Patients of up to 100 kg slide from a wheelchair onto a fold-down seat, and this part is its cushion. It lies on a flat board, 790 × 312 mm with 30 mm corners, whose upper face lies 453 mm above the floor. A 1 mm cover with a seam round its rim is stretched over cushion and board. The finished seat should be 450 to 530 mm high, near a wheelchair's seat, and firm enough to slide across. 120 are needed a year.

Sliding across calls for a thin, firm pad more than a soft one. The weight spreads to about 981 / (400 × 312) = 8 kPa, so 25 mm of foam is enough, and it puts the covered seat at 479 mm.

The foam rises in a shut mould and forms its own skin, which gives the rounded face without cutting or layering. The outline follows the board, with 2° of draft to leave the mould. A 16 mm radius round the face keeps a hard edge from the thighs. A small bead, 3 mm in from the rim and 22 mm high, stands out of that radius and backs the cover's seam, so the seam keeps its line when the cover is stretched.

The part in FreeCAD (millimetres):

```python
"""Wide pad."""

import math

import FreeCAD as App
import Part
from FreeCAD import Vector

PAD_W = 790
PAD_H = 312
PAD_T = 25
PAD_CORNER, PAD_EDGE, PIPING_INSET, PIPING_R = 30, 16, 3, 2
Z = Vector(0, 0, 1)


def panel(width, height, radius, z=0):
    x, y = width / 2, height / 2
    cx, cy = x - radius, y - radius
    return Part.Wire([
        Part.makeLine(Vector(x, -cy, z), Vector(x, cy, z)),
        Part.makeCircle(radius, Vector(cx, cy, z), Z, 0, 90),
        Part.makeLine(Vector(cx, y, z), Vector(-cx, y, z)),
        Part.makeCircle(radius, Vector(-cx, cy, z), Z, 90, 180),
        Part.makeLine(Vector(-x, cy, z), Vector(-x, -cy, z)),
        Part.makeCircle(radius, Vector(-cx, -cy, z), Z, 180, 270),
        Part.makeLine(Vector(-cx, -y, z), Vector(cx, -y, z)),
        Part.makeCircle(radius, Vector(cx, -cy, z), Z, 270, 360),
    ])


def padded(grown, thickness, edge, draft=2):
    """A moulded shape with a flat back, draft and a rounded face."""
    inset = thickness * math.tan(math.radians(draft))
    pad = Part.makeLoft([pad_edge(grown), pad_edge(grown - inset, thickness)], True, True)
    top = [e for e in pad.Edges if e.CenterOfMass.z > thickness - 0.001]
    return pad.makeFillet(edge, top)


def pad_edge(grown, z=0):
    return panel(PAD_W + 2 * grown, PAD_H + 2 * grown, PAD_CORNER + grown, z)


def piped(skin):
    """The rounded face, and the bead of the seam that runs round it."""
    face = padded(skin, PAD_T + skin, PAD_EDGE + skin)
    bead = padded(skin - PIPING_INSET, PAD_T + skin - PIPING_INSET, PIPING_R + skin)
    return face.fuse(bead).removeSplitter()


result = piped(0)
Part.show(result)
```
